This sliding rod carries a gauge's contact tip and its measuring scale. With positions along its axis from the gauge's middle, up being positive and the rod fully out, it runs in a 4.8 H5 bearing from −47.6 to −39.6 mm and a 4 H5 bearing from 27 to 32.4 mm, must stop after 13.2 mm of upward travel on the upper bush's end face at 21 mm (bore 4.1 mm there), takes M2.5 x 0.45 screws with 5 mm of thread in both ends, the upper one's head seating at 33.5 mm, and holds the scale carrier from behind with two M1.6 screws at −10.1 and −3.1 mm. The tip's 5 mm shoulder must stay clear of the lower bearing, play is to be 0.010 to 0.020 mm, the stop takes 100 N, and 50,000 are made a year.

Fine play that must last asks for hard, ground journals, and a workshop asks for a steel that does not rust: stainless 420, turned, milled, hardened and then ground. All holes and threads are made before hardening.

The journals are 4.79 and 3.99 mm, both h5. The step between them, at 7.8 mm, is the inner stop. It covers 4.8 mm² of the bush's face, so 100 N gives 21 MPa, and this load bypasses the carrier's screws. A 3.7 mm undercut, 1 mm wide, lets the grinding wheel run out and the shoulder seat squarely.

The rod is 95 mm long. Its lower end at −61.5 mm rises to −48.3 mm, which keeps the tip 0.7 mm off the bearing. A flat on the rear seats the carrier's screw heads, with 1.8 mm holes through it. Both ends are tapped 7 mm deep and countersunk.

The model, in FreeCAD:

```python
"""Spindle."""

import math
import FreeCAD as App
import Part
from FreeCAD import Vector

SCREW_CLEAR = 1.8
SEAT_IN = 21
STROKE, BORE_D, SPINDLE_END = 13.2, 4.8, -61.5
TOP_BORE = 4  # the upper bearing is the smaller, so a shoulder of the spindle meets the bush
PLAY = 0.01  # of the ground spindle in both honed bearings
SPINDLE_D, TOP_D, STEP_Y, UNDERCUT_D, UNDERCUT_W = BORE_D - PLAY, TOP_BORE - PLAY, SEAT_IN - STROKE, 3.7, 1
STOP_Y = 32.5
WASHER_T = 1
SPINDLE_TOP = STOP_Y + WASHER_T
TIP_THREAD = 2.5
TIP_PITCH = 0.45
TIP_TAP_L = 7
COUNTERSINK = 0.65
HOLDER_Y = -STROKE / 2
FLAT_Z = 1.5
FLAT_L = 12
HOLDER_SCREWS = (-3.5, 3.5)


def slope(length, angle):
    return abs(length) * math.tan(math.radians(angle))


def revolved(profile):
    """A body of revolution about z from (radius, z) corners."""
    points = [Vector(x, 0, z) for x, z in profile]
    face = Part.Face(Part.makePolygon(points + points[:1]))
    return face.revolve(Vector(0, 0, 0), Vector(0, 0, 1), 360)


r, thread, pilot = SPINDLE_D / 2, TIP_THREAD / 2, (TIP_THREAD - TIP_PITCH) / 2
spindle = revolved([(0, SPINDLE_END), (r - 0.2, SPINDLE_END), (r, SPINDLE_END + 0.2), (r, STEP_Y), (UNDERCUT_D / 2, STEP_Y),
                    (UNDERCUT_D / 2, STEP_Y + UNDERCUT_W), (TOP_D / 2, STEP_Y + UNDERCUT_W), (TOP_D / 2, SPINDLE_TOP - 0.3),
                    (TOP_D / 2 - 0.15, SPINDLE_TOP), (0, SPINDLE_TOP)])
socket = revolved([(0, 0), (thread + slope(COUNTERSINK, 30), 0), (thread, -COUNTERSINK), (thread, -TIP_TAP_L),
                   (pilot, -TIP_TAP_L), (pilot, -TIP_TAP_L - 1.5), (0, -TIP_TAP_L - 2.1)])
spindle = spindle.cut(socket.translated(Vector(0, 0, SPINDLE_TOP)))
spindle = spindle.cut(socket.rotated(Vector(0, 0, 0), Vector(1, 0, 0), 180).translated(Vector(0, 0, SPINDLE_END)))

# Flat and holes for the screws of the scale holder
flat = Part.makeBox(2 * r, 2, FLAT_L, Vector(-r, FLAT_Z, HOLDER_Y - FLAT_L / 2))
holes = [
    Part.makeCylinder(SCREW_CLEAR / 2, 2 * r, Vector(0, 0, HOLDER_Y + y), Vector(0, side, 0))
    for y in HOLDER_SCREWS
    for side in (-1, 1)
]

result = spindle.cut(flat).cut(holes)
Part.show(result)
```
